- Hand lever that clamps the folding arm of a spray drone. It draws a hinged jaw shut over centre.
- Datum: tube axis; y across, z up, x along the tube. Lever shut.
- Jaw: 10 mm wide, with a 6 mm pin fixed in it at (12, 45). Its shoulder, x ±9 and y 19.5 to 25 with its top at z 37.9, stops the open lever.
- Fork: pin at (-14, 42) between two lugs, which fill x ±5 to ±11.4 and y -21.5 to -6.5 up to z 49, where the shut lever's roof rests on them; braces behind them reach to y -32 at z 22.
- An M5 screw pushes from a 10 mm cross dowel, 35 mm long, at (-42, 36.5) against the fork's pin, with 1.5 kN.
- A safety catch swings on a 3 mm pin at (-53, 27.5). Its spring, 6 mm outside and 4.4 mm inside, stands at y -67 and ends at z 32.
- The lever opens by 59 degrees, by one gloved hand, and must show clearly whether it is shut.
- Vibration, spray, dust. 20,000 a year.

The screw pushes the dowel away from the fork, so the lever works in tension between dowel and jaw pin. The line of force passes 2.1 mm from the jaw pin, and 1.5 kN holds the lever shut with 3 N m. At the end of the tail, at y = -78, that takes about 35 N to overcome. Friction at jaw pin, dowel and screw end, taken at 0.15, adds up to another 3 N m, so the lever opens with up to about 70 N, which one gloved hand can still give.

I die cast it in A380 as a channel: a 3.5 mm roof and cheeks about 3 mm thick. The outer cheeks pass outside the fork's lugs. Short inner cheeks support the pins close to jaw and screw, and leave a gap for the lugs. A window in the roof clears the screw and a notch clears the jaw. Beside the window the off-centre pull gives roughly 90 MPa, well under the alloy's yield of about 160 MPa.

The pin holes are reamed: 6.05 and 10.05 mm to turn, 2.98 mm to grip the catch's pin. A 4 mm peg centres the spring. Red paint makes an open lever easy to see.

The model, in build123d:

```python
"""Latch lever. A channel that pulls the jaw's pin toward its own toggle pin, from where the screw pushes back on the fork's."""

import math
from collections import namedtuple
from build123d import *

DRAFT = 1.0
LEVER_PIN = (12, 45)
TOGGLE_PIN = (-42, 36.5)
SAFETY_PIN = (-53, 27.5)
LEVER_Z = 49
LEVER_HALF = 15
LUG_HALF = 5
LEVER_UNDER = [(22, LEVER_Z), (-33, LEVER_Z, 25), (-61.5, 32, 3), (-80, 32)]
LATCH_SPRING = (-67, 19)
CUT, KEEP = Mode.SUBTRACT, Mode.INTERSECT
X = Vector(1, 0, 0)
Z = Vector(0, 0, 1)
PITCH = {2.5: 0.45, 3: 0.5, 4: 0.7, 5: 0.8, 6: 1.0, 8: 1.25, 16: 1.5}
Drilled = namedtuple("Drilled", "at along d depth kind", defaults=["plain"])  # kind: plain, ream, tap (through) or blind (tapped)


def plane(axis, level=0):
    """The sketch plane across an axis. Its coordinates are (x, y) across Z, (y, z) across X and (x, z) across Y."""
    return {"Z": Plane.XY.offset(level), "X": Plane.YZ.offset(level), "Y": Plane.XZ.offset(-level)}[axis]


def rect(u0, u1, v0, v1, r=0):
    return [(u0, v0, r), (u1, v0, r), (u1, v1, r), (u0, v1, r)]


def both_sides(half):
    """Half an outline, and its mirror image in the first coordinate."""
    return [*half, *((-p[0], *p[1:]) for p in reversed(half) if p[0])]


def sketch(outline, grow=0.0):
    """A face from a diameter, or from corners (u, v) and (u, v, radius). grow moves its sides outward."""
    if not isinstance(outline, list):
        return Face(Wire.make_circle(outline / 2 + grow))
    if sum(a[0] * b[1] - a[1] * b[0] for a, b in zip(outline, outline[1:] + outline[:1])) < 0:
        outline = outline[::-1]
    points, turns = [Vector(*p[:2]) for p in outline], []
    for k, p in enumerate(points):
        a, b = (p - points[k - 1]).normalized(), (points[(k + 1) % len(points)] - p).normalized()
        angle = math.atan2(a.cross(b).Z, a.dot(b))
        p = p + (a + b).cross(Z) * (grow / (1 + a.dot(b)))
        r = outline[k][2] if len(outline[k]) > 2 else 0
        if r:
            r = max(r + (grow if angle > 0 else -grow), 0.2)
            reach = r * abs(math.tan(angle / 2))
            turns.append([p - a * reach, p + (b - a).normalized() * (r / math.cos(angle / 2) - r), p + b * reach])
        else:
            turns.append([p])
    edges = []
    for turn, following in zip(turns, turns[1:] + turns[:1]):
        if len(turn) == 3:
            edges.append(Edge.make_three_point_arc(*turn))
        if (following[0] - turn[-1]).length > 1e-5:
            edges.append(Edge.make_line(turn[-1], following[0]))
    return Face(Wire(edges))


def pattern(solid, axis, at, mode):
    """Adds or cuts a solid at each place of the sketch plane, or each Location. Outside a builder it only gives the solids."""
    copies = [solid.moved(p if isinstance(p, Location) else Pos(plane(axis).from_local_coords(p))) for p in at]
    if BuildPart._get_context(log=False) is not None and mode != Mode.PRIVATE:
        add(copies, mode=mode)
    return copies


def blend(sections, axis="Z", at=((0, 0),), mode=Mode.ADD):
    """A ruled loft through sections (level, outline) or (level, outline, grow)."""
    wires = [plane(axis, s[0]) * sketch(*s[1:]).outer_wire() for s in sections]
    return pattern(Solid.make_loft(wires, ruled=True), axis, at, mode)


def lean(depth, draft):
    return abs(depth) * math.tan(math.radians(draft))


def pad(outline, start, end, draft=0.0, axis="Z", at=((0, 0),), mode=Mode.ADD, grow=0.0, parting=None):
    """An extrusion from one level to another. With draft it narrows from start, or both ways from the parting."""
    if not draft:
        return pattern(Solid.extrude(plane(axis, start) * sketch(outline, grow), plane(axis, end).origin - plane(axis, start).origin), axis, at, mode)
    levels = (start, end) if parting is None else (start, parting, end)
    return blend([(level, outline, grow - lean(level - levels[-2], draft)) for level in levels], axis, at, mode)


def pocket(*sizes, **options):
    return pad(*sizes, mode=CUT, **options)


def spun(profile, axis="Z", at=((0, 0),), mode=Mode.ADD):
    """A revolve of corners (radius, level)."""
    solid = Solid.revolve(Plane.XZ * sketch(profile), 360, Axis.Z)
    return pattern({"Z": solid, "X": solid.rotate(Axis.Y, 90), "Y": solid.rotate(Axis.X, -90)}[axis], axis, at, mode)


def aim(at, way):
    """The place whose z axis points this way."""
    return Location(Plane(Vector(at), z_dir=Vector(way)))


def drill(holes):
    """Cuts drilled holes. A blind thread has its tap drill three pitches deeper, and the drill's point."""
    tools = []
    for h in holes:
        profile = [(0, 0), (h.d / 2, 0), (h.d / 2, h.depth), (0, h.depth)]
        if h.kind == "blind":
            core, floor = (h.d - PITCH[h.d]) / 2, h.depth + 3 * PITCH[h.d]
            profile[3:] = [(core, h.depth), (core, floor), (0, floor + 0.6 * core)]
        tools += spun(profile, at=[aim(h.at, h.along)], mode=Mode.PRIVATE)
    add(tools, mode=CUT)


LEVER_HOLES = [Drilled((LEVER_HALF + 1, *pin), -X, d, 2 * LEVER_HALF + 2, "ream") for pin, d in ((LEVER_PIN, 6.05), (TOGGLE_PIN, 10.05), (SAFETY_PIN, 2.98))]
LEVER_TOP = [(-80, 35.5), (-62.5, 35.5, 8), (-34, LEVER_Z + 3.5, 28), (26, LEVER_Z + 3.5)]
LEVER_CHEEK = [(23, 50), (18, 38.5, 5), (6, 38.5, 5), (-8, 42.5, 12), (-26, 39, 12), (-38, 28.5, 6), (-45, 28), (-52, 21, 4), (-59.5, 25, 3), (-60, 34.5), (-33.5, 50, 25)]
machined = True

with BuildPart() as cheeks:
    for x, ends in ((LEVER_HALF - 1.5, (-61, 17)), (LUG_HALF + 1.8, (4, 22.3)), (LUG_HALF + 1.8, (-49.5, -34))):
        pad(rect(-1.6, 1.6, *ends), LEVER_Z + 2, 20, DRAFT, at=both_sides([(x, 0)]))
    pad(LEVER_CHEEK, -20, 20, axis="X", mode=KEEP)
with BuildPart() as part:
    pad([(26, LEVER_Z), *LEVER_UNDER[1:], *LEVER_TOP], -20, 20, axis="X")
    pad([(-16, -78, 10), (16, -78, 10), (16, 23, 5), (-16, 23, 5)], 20, 56, DRAFT, mode=KEEP)
    add(cheeks.part)
    pad(4, 33, 29.5, 5, at=[(0, LATCH_SPRING[0])])
    for ends in ((-36, -10), (4.5, 30)):  # window over the screw, and notch for the jaw
        pocket(rect(-LUG_HALF - 0.05, LUG_HALF + 0.05, *ends, 1), 44, 56, -DRAFT)
    if machined:
        drill(LEVER_HOLES)

result = part.part
```
